An electronics bay in an outdoor robot is closed by a flat lid, 356 x 288 mm, and this part keeps water from getting under it.

- Below the lid, flat ledges leave an opening of 320 x 252 mm on the same centre.
- Eight M4 screws hold the lid, at x −169, 0 and 169 and y −135, 0 and 135 from that centre, with none in the middle.
- Round each screw a metal stop, 8 mm across, holds the lid 2 mm above the ledges.
- The lid comes off for service, and the seal should stay behind on the ledges.
- Splashing water to IP44, outdoors; 20 a year.

The lid stops 2 mm above the ledges, so the seal has to be thicker than that when free and soft enough for eight small screws to close. Closed-cell EPDM foam, 3 mm thick, is squeezed by a third and takes up no water. An adhesive back keeps it on the ledges when the lid comes off.

I cut it as one frame, so there are no joints at the corners to leak. It is 18 mm wide and fills the whole overlap between lid and ledge. Each stop sits in an 8 mm hole on the frame's middle line, which leaves 5 mm of foam on both sides, so water that comes in at a screw can't spread between lid and ledge. It can still creep down the thread, which the foam doesn't touch and which runs right through the ledge into an open nut. The eight screws therefore need a removable thread sealant, renewed each time the lid comes off. Laser cutting needs no die, which suits 20 a year.

The model, in build123d:

```python
"""Floor gasket."""

from build123d import *

HULL_W = 416
FLANGE_W = 24
SIDE_X = HULL_W / 2
OPEN_X = SIDE_X - FLANGE_W
BAY_L = 296
FLOOR, FLOOR_RIM = (2 * OPEN_X - 12, BAY_L - 8), 18  # the lid's size, and its overlap with the ledges
FLOOR_HOLES = [(i * (FLOOR[0] - FLOOR_RIM) / 2, j * (FLOOR[1] - FLOOR_RIM) / 2) for j in (1, 0, -1) for i in (1, 0, -1) if i or j]
GASKET_T = 3
GASKET_STOP_D = 8
outside = FLOOR
window = [size - 2 * FLOOR_RIM for size in FLOOR]
screws = FLOOR_HOLES
middle = 0.0
window_middle = 0.0

with BuildPart() as frame:
    with BuildSketch():
        with Locations((0, middle)):
            RectangleRounded(*outside, 4)
        with Locations((0, window_middle)):
            RectangleRounded(*window, 4, mode=Mode.SUBTRACT)
        with Locations(*screws):
            Circle(GASKET_STOP_D / 2, mode=Mode.SUBTRACT)
    extrude(amount=GASKET_T)

result = frame.part
```
